- Carries a grinding spindle on a column's upright rails. Two per machine, 240 a year.
- Datum: spindle axis, y toward the column, z up from the wheel's tips.
- Spindle: 164.95 mm housing from z = 80. Its 215 mm flange rests at z = 255 on six M8 on 192 mm. An air elbow leaves its front at z = 190.
- Four guide blocks with faces at y = 235, centres x = ±95, z = 175 and 375. Each has four M8 threads, 10 mm deep, on a 40 mm square, reached from the front.
- Feed nut bracket at y = 235: four M6 at x = ±35, z = 285 and 310. It pushes along y = 270.
- Scale reader: two M5 on the right edge, x = 150, y = 220, z = 255 and 295. Limit sensors read the left edge at x = −150.
- Load: up to 2500 N upward at the wheel's rim, 98.5 mm in front of the axis.
- Microns matter; mist below.

The spindle hangs 235 mm in front of its guides, so bending decides the shape. Grey iron, sand cast and stress relieved, gives depth where it is needed and damps the wheel.

A ring 130 mm deep surrounds the spindle from z = 125 up to the flange, which rests on it. A 126 mm wide arm joins it to a plate 300 mm wide and 300 mm high. Two gussets, about 20 mm thick, rise from the arm up the plate. The arm is cored hollow; the core hole also takes a sling.

At full load each block sees 2500 × 0.3685 / 0.2 / 2 = 2.3 kN, or 580 N on each of its screws. The plate's wings are milled to 26 mm, so M8 x 35 screws reach 9 mm into the blocks.

The plate's back is milled first. The 165 mm bore and the flange's seat at z = 255 are then cut from it in one setting, the bore parallel to the back and the seat square to it. The housing has 0.05 mm of play in the bore, so it is the seat that holds the spindle parallel to the rails. A 24 mm hole in the ring's front passes the air elbow.

The part in build123d (millimetres):

```python
"""Head."""

import math
from functools import cache
from build123d import *

DRAFT = 1  # of cast walls
STOCK = 5  # for machining
CAST_R = 8  # corners of castings
DRAWN_STOCK = 5.5  # at the parting, on faces that also have draft
ROOT_R = 4  # at the roots of cast pads and ribs
CLEAR = {3: 3.4, 4: 4.5, 5: 5.5, 6: 6.6, 8: 9, 10: 11, 12: 13.5, 16: 17.5}  # clearance holes
COARSE = {3: 0.5, 4: 0.7, 5: 0.8, 6: 1, 8: 1.25, 10: 1.5, 12: 1.75, 16: 2, 20: 2.5}
DRILL_POINT = 118
G18 = 9.73  # pipe threads, ISO 228
G14 = 13.16
G12 = 20.96
PIPE = {G18: 0.907, G14: 1.337, G12: 1.814}
SPINDLE_D = 165
FLANGE_D = 215
FLANGE_PCD = 192
FLANGE_SCREWS = 6
HEAD_RING = (125, 255)  # from, to, over the segments' tips
HEAD_PLATE = (125, 425)
HEAD_BACK = 235
HEAD_T = 30
COLUMN_HALF = 150
HEAD_ARM = 126
HEAD_RIB = 22
HEAD_CORE = (76, (108, 194))  # wide; from, to
HEAD_PORT = 24
HEAD_WING = (67, 18.3)  # where the milled face begins, and its depth
HEAD_FACED = 228
GUIDE_X = 95
BLOCK_Z = (175, 375)
BLOCK_HOLES = 40
NUT_SEAT = (275, 320)
NUT_SCREWS = (70, 25)
READER_Z = 275
READER_HOLES = 40
ADD, CUT = Mode.ADD, Mode.SUBTRACT
UP = (0, 0, 1)
DOWN = (0, 0, -1)
LEFT = (-1, 0, 0)
FRONT = (0, -1, 0)
ON_BASE = (Align.CENTER, Align.CENTER, Align.MIN)


def span(size, middle=0):
    return (middle - size / 2, middle + size / 2)


def mid(limits):
    return sum(limits) / 2


def length(limits):
    return abs(limits[1] - limits[0])


def polar(radius, angle, centre=(0, 0)):
    return (centre[0] + radius * math.cos(math.radians(angle)), centre[1] + radius * math.sin(math.radians(angle)))


def circle(pcd, count, z, start=0, centre=(0, 0)):
    """Points on a bolt circle."""
    return [(*polar(pcd / 2, start + 360 * k / count, centre), z) for k in range(count)]


def grid(xs, ys, zs):
    """Every point of the given rows; a single number is one row."""
    xs, ys, zs = (v if isinstance(v, (tuple, list)) else (v,) for v in (xs, ys, zs))
    return [(x, y, z) for x in xs for y in ys for z in zs]


def facing(at, way):
    return Location(Plane(origin=at, z_dir=way))


def block(xs, ys, zs, mode=ADD):
    with Locations((mid(xs), mid(ys), mid(zs))):
        Box(length(xs), length(ys), length(zs), mode=mode)


def slab(corners, limits, r=0, plane=Plane.XY, mode=ADD):
    """An outline with corners of radius r, extruded between two levels of a plane."""
    with BuildSketch(plane.offset(min(limits))) as outline:
        Polygon(*corners, align=None)
        if r:
            fillet(outline.vertices(), r)
    extrude(outline.sketch, length(limits), dir=plane.z_dir, mode=mode)


def disc(d, zs, mode=ADD, at=((0, 0),)):
    with Locations(*[(p[0], p[1], min(zs)) for p in at]):
        Cylinder(d / 2, length(zs), align=ON_BASE, mode=mode)


def drill(d, depth, places, along=DOWN, mode=CUT):
    with Locations(*[facing(p, along) for p in places]):
        Cylinder(d / 2, depth, align=ON_BASE, mode=mode)


def point_length(d):
    return d / 2 / math.tan(math.radians(DRILL_POINT / 2))


def core_size(size, pitch=None):
    core = size - (pitch or COARSE.get(size) or PIPE[size])
    return round(core, 1) if core < 13 else math.floor(4 * core) / 4


def tap_drill_depth(size, depth, pitch=None):
    return depth + 3 * (pitch or COARSE[size])


def blind(d, depth, places, along=DOWN):
    """A drilled hole that ends in the drill's point."""
    with BuildPart(mode=Mode.PRIVATE) as tool:
        turned((0, 0), (d, 0), (d, depth), (0, depth + point_length(d)))
    with Locations(*[facing(p, along) for p in places]):
        add(tool.part, mode=CUT)


def tap(size, depth, places, along=DOWN, pitch=None):
    """A blind thread, drilled three pitches deeper."""
    blind(core_size(size, pitch), tap_drill_depth(size, depth, pitch), places, along)
    drill(size, depth, places, along)


def turned(*profile, mode=ADD):
    """A closed profile of (diameter, z), revolved about z."""
    with BuildSketch(Plane.XZ) as section:
        Polygon(*[(d / 2, z) for d, z in profile], align=None)
    revolve(section.sketch, Axis.Z, mode=mode)


def drafted(corners, r, reaches, plane=Plane.XY, draft=DRAFT, mode=ADD):
    """A cast body: its outline on the parting, drawn to one or both sides of it."""
    with BuildSketch(plane) as outline:
        Polygon(*corners, align=None)
        fillet(outline.vertices(), r)
    for reach in reaches:
        extrude(outline.sketch, abs(reach), dir=plane.z_dir * math.copysign(1, reach), taper=draft, mode=mode)


def box_corners(us, vs):
    return [(us[0], vs[0]), (us[1], vs[0]), (us[1], vs[1]), (us[0], vs[1])]


def sharp_edges(shape, hollow):
    """Where faces meet at over 45 degrees, in a hollow or on a ridge."""
    sides = {}
    for face in shape.faces():
        for edge in face.edges():
            sides.setdefault(edge, []).append((face.normal_at(edge @ 0.5), edge % 0.5))
    pairs = {edge: pair for edge, pair in sides.items() if len(pair) == 2}
    return [edge for edge, ((a, along), (b, _)) in pairs.items() if a.get_angle(b) > 45 and (a.cross(b).dot(along) < 0) == hollow]


def inset(limits, by):
    return (limits[0] + by, limits[1] - by)


HEAD_PARTING = HEAD_RING[1] + STOCK
HEAD_SEATS = HEAD_BACK - HEAD_T + 4  # where the screws in the head's plate bear
BLOCK_SCREWS = ([x for s in (-1, 1) for x in span(BLOCK_HOLES, s * GUIDE_X)], [z for at in BLOCK_Z for z in span(BLOCK_HOLES, at)])


@cache
def head_form():
    """As it is cast, parted over the ring: a ring on an arm, and the plate with two gussets."""
    (low, high), half, ys = HEAD_PLATE, COLUMN_HALF + DRAWN_STOCK, (HEAD_BACK - HEAD_T - 3, HEAD_BACK + DRAWN_STOCK)
    with BuildPart() as part:
        with BuildSketch(Plane.XY.offset(HEAD_PARTING)) as outline:
            Circle(FLANGE_D / 2 + 2)
            Polygon(*box_corners(span(HEAD_ARM), (0, ys[1])), align=None)
            Polygon(*box_corners(span(2 * half), ys), align=None)
            fillet([v for v in outline.vertices() if v.Y > 1], CAST_R)
        for z in HEAD_PLATE:
            extrude(outline.sketch, abs(z - HEAD_PARTING), dir=UP if z == high else DOWN, taper=DRAFT)
        slab([(-half, HEAD_PARTING), (FLANGE_D / 2 + 15, HEAD_PARTING), (ys[0] - 12, high), (-half, high)], span(2 * half), plane=Plane.YZ, mode=CUT)
        drafted(box_corners(span(HEAD_ARM - 2 * HEAD_RIB + 4), (0, ys[0] + 2)), 2 * CAST_R, [HEAD_PARTING - high], Plane.XY.offset(high), mode=CUT)
        fillet(sharp_edges(part.part, hollow=True), ROOT_R)
    return part.part


@cache
def head_core():
    """The spindle's seat and the hollow of the arm, which takes the sling."""
    zs, seat = inset(HEAD_RING, -30), SPINDLE_D - 2 * STOCK
    with BuildPart() as part:
        turned((0, zs[0]), (seat - 6, zs[0]), (seat, HEAD_PARTING), (seat - 3, zs[1]), (0, zs[1]))
        drafted(box_corners(span(HEAD_CORE[0]), HEAD_CORE[1]), 2 * CAST_R, [z - HEAD_PARTING for z in zs], Plane.XY.offset(HEAD_PARTING), 2 * DRAFT)
    return part.part


def nut_screws(y, z):
    return grid(span(NUT_SCREWS[0]), y, span(NUT_SCREWS[1], z))


far = 3 * STOCK
with BuildPart() as part:
    add(head_form())
    add(head_core(), mode=CUT)
    block(span(2 * (COLUMN_HALF + far)), (HEAD_BACK, HEAD_BACK + far), HEAD_PLATE, CUT)
    for s in (1, -1):  # the plate's edges, and the faces on which the guide blocks' screws bear
        block((s * COLUMN_HALF, s * (COLUMN_HALF + far)), (0, HEAD_BACK), HEAD_PLATE, CUT)
        block((s * HEAD_WING[0], s * COLUMN_HALF), (HEAD_SEATS - HEAD_WING[1], HEAD_SEATS), HEAD_PLATE, CUT)
    disc(HEAD_FACED, (HEAD_RING[1], HEAD_RING[1] + STOCK), CUT)
    disc(SPINDLE_D, HEAD_RING, CUT)
    drill(HEAD_PORT, FLANGE_D, [(0, 0, mid(HEAD_RING))], FRONT)  # passes the air elbow
    drill(CLEAR[8], HEAD_BACK - HEAD_SEATS, grid(BLOCK_SCREWS[0], HEAD_BACK, BLOCK_SCREWS[1]), FRONT)
    tap(6, 17, nut_screws(HEAD_BACK, mid(NUT_SEAT)), FRONT)
    tap(8, 22, circle(FLANGE_PCD, FLANGE_SCREWS, HEAD_RING[1]))
    tap(5, 14, grid(COLUMN_HALF, HEAD_BACK - HEAD_T / 2, span(READER_HOLES, READER_Z)), LEFT)

result = part.part
```
